Please design the disc that carries three swinging blades under a robotic mower; 30,000 a year. Heights are measured down from the steel hub's lower face, on the motor's axis.

The hub's flange is 40 mm across with three M4 threads on a 14.5 mm radius. An M4 screw in the middle goes up into the motor shaft. Blades are 35 × 18 × 0.8 mm, reach 25 mm beyond their pivot, and must cut a 220 mm circle with their lower face 10.5 mm down. Each hangs on an M4 screw with a 1.6 mm shoulder, in a headed brass insert of 6.3 × 7.4 mm. Struck blades must be able to swing right in. A shield surrounds the disc at 113 mm radius, with its roof 7.5 mm above the datum.

It turns at 2,700 rpm both ways, in wet grass, and meets sticks and stones. Each blade pulls outward with about 24 N.

Stones and sticks call for a tough disc, and 24 N per blade is a small load, so glass-filled nylon is enough. It is injection moulded with its bosses in place.

- Pivots lie at 84.6 mm radius. With 25 mm of blade beyond them, the outer corners describe 220 mm.
- The disc is 2.5 mm thick and dished. The centre lies against the hub, and the outer ring drops so that its underside is 9.3 mm down. Screw heads in the middle therefore stay above the blades' plane.
- The flat ring starts at about 58 mm. A blade that swings right in brings its corners to 84.6 − √(25² + 9²) = 58.0 mm, so it stays under the ring. Further in, the dish rises away from the blades, so they can't strike it.
- The rim turns up 7 mm at 94 mm radius and stiffens the edge.
- Bosses 10.6 mm across hold the inserts, which go in from above. Their heads then resist being pulled down, and their lower ends are flush, so each screw's shoulder seats on brass and the blade stays free.

The part in CadQuery (millimetres):

```python
"""Main disc. z is up from the ground, on the motor's axis: the hub's lower face is at z = 70.5, the blades' at 60."""

from math import radians, tan
import cadquery as cq

WALL = 2.5
DRAFT = 1
GRIP = 0.08
CUT_HEIGHT = 60
DISC_R, BLADE_PIVOT, DISC_HUB_Z, DISC_SCREWS = 94, 84.6, 70.5, (14.5, 60, 360, 3)
BLADE = 0.8


def rings(low, high):
    """Picks the circular edges with a radius between low and high."""
    return lambda e: e.geomType() == "CIRCLE" and low < e.radius() < high


BLADE_SEAT = CUT_HEIGHT + BLADE + 0.4
INSERT_D = 6.3
INSERT_LENGTH = 7.4
INSERT_BOSS = 10.6

under = [(2.3, DISC_HUB_Z - WALL), (24, DISC_HUB_Z - WALL), (56, BLADE_SEAT), (DISC_R - 0.15, BLADE_SEAT), (DISC_R, BLADE_SEAT + 7)]
over = [(DISC_R - WALL, BLADE_SEAT + 7), (DISC_R - WALL - 0.2, BLADE_SEAT + WALL), (56.3, BLADE_SEAT + WALL), (24.3, DISC_HUB_Z), (2.3, DISC_HUB_Z)]
disc = (
    cq.Workplane("XZ")
    .polyline(under + over)
    .close()
    .revolve(360, (0, 0, 0), (0, 1, 0))
)
disc = disc.edges().filter(rings(23.9, 24.4)).fillet(8)
disc = disc.edges().filter(rings(55.9, 56.4)).fillet(15)
disc = disc.edges().filter(rings(DISC_R - 0.2, DISC_R - 0.1)).fillet(3)

# Bosses for the blades' inserts, wider toward the root
boss_height = INSERT_LENGTH - 1
bosses = (
    cq.Workplane("XY", origin=(0, 0, BLADE_SEAT + 1))
    .polarArray(BLADE_PIVOT, 0, 360, 3)
    .circle(INSERT_BOSS / 2 + boss_height * tan(radians(DRAFT)))
    .extrude(boss_height, taper=DRAFT)
)
insert_bores = (
    cq.Workplane("XY", origin=(0, 0, BLADE_SEAT - 1))
    .polarArray(BLADE_PIVOT, 0, 360, 3)
    .circle((INSERT_D - GRIP) / 2)
    .extrude(INSERT_LENGTH + 2)
)
screw_holes = (
    cq.Workplane("XY", origin=(0, 0, DISC_HUB_Z - 4))
    .polarArray(*DISC_SCREWS)
    .circle(4.5 / 2)
    .extrude(5)
)

result = disc.union(bosses).cut(insert_bores).cut(screw_holes)
```
